- Holds a 240 g servomotor in a robot's forearm wall and lets its belt be tightened.
- Datum: the motor's axis on the wall's outer face; x to the rear, y up.
- The wall has an opening for the motor, x = ±16 and y = -15.5 to 17. The machined face round it is 38 x 46, centred at (0, 8). M3 threads at (±10, 24).
- Motor: 28 square, its face on the datum; pilot 20 across, 2.5 high; two M2.5 screws on a 32 circle, at 135° and 315°, that come through its 5 mm flange from behind.
- The belt leaves towards the front, along a line tilted by 14° (rear end low), and pulls with 36 N. Its near edge runs 5.5 in front of the motor's face.
- Needed adjustment: 1.5 either way along the belt.
- Dry; 1,000 a year.

The belt runs close over this plate, so nothing may stand up beneath it. Steel sheet of 3.04 mm leaves about 2.5 mm under the belt. A 2 mm nut there would nearly rub, so the motor's two M2.5 threads are tapped in the plate itself. They get more than six turns.

The plate is 35 x 44 mm. A 20.3 mm hole takes the motor's pilot. Two slots, 3.4 mm wide with 3 mm of travel, lie along the belt's 14° line, so the motor moves straight away from the driven pulley.

Both wall screws are above the motor. The belt's pull therefore tries to turn the plate: 36 N x 23.3 mm = 840 N mm, or 42 N at each of two screws 20 mm apart. Each also takes half of the pull itself, 18 N, which makes about 50 N at the front one. The friction under tightened M3 heads holds that.

The laser cuts the outline, hole and slots without a tool. The threads follow in a jig, then zinc plating.

CAD program (CadQuery, mm):

```python
"""J5 motor plate, drawn lying flat: x and y are the brief's, and z, here called UP, points out of the wall."""

import cadquery as cq

CLEAR = {2: 2.4, 2.5: 2.9, 3: 3.4, 4: 4.5, 5: 5.5, 6: 6.6}
THICK = 3.04
MOTOR_30 = dict(pilot=20, pcd=32, thread=2.5)
J5_BELT_WAY = -14
J5_PLATE_SCREWS = [(-10, 24), (10, 24)]
TENSION = 3  # length of the slots in a motor plate


def motor_plate(motor, middle, size, screws, thread, way):
    """The motor's pilot hole and threads for its screws, and slots along the belt for tensioning it."""
    return (
        cq.Workplane("XY")
        .center(*middle)
        .rect(*size)
        .extrude(THICK)
        .edges("|Z")
        .fillet(5)
        .faces(">Z")
        .workplane(origin=(0, 0, 0))
        .hole(motor["pilot"] + 0.3)
        .pushPoints(screws)
        .slot2D(TENSION + CLEAR[thread], CLEAR[thread], way)
        .cutThruAll()
        .polarArray(motor["pcd"] / 2, 135, 360, 2)
        .hole(motor["thread"])
    )


result = motor_plate(MOTOR_30, (0, 7), (35, 44), J5_PLATE_SCREWS, 3, J5_BELT_WAY)
```
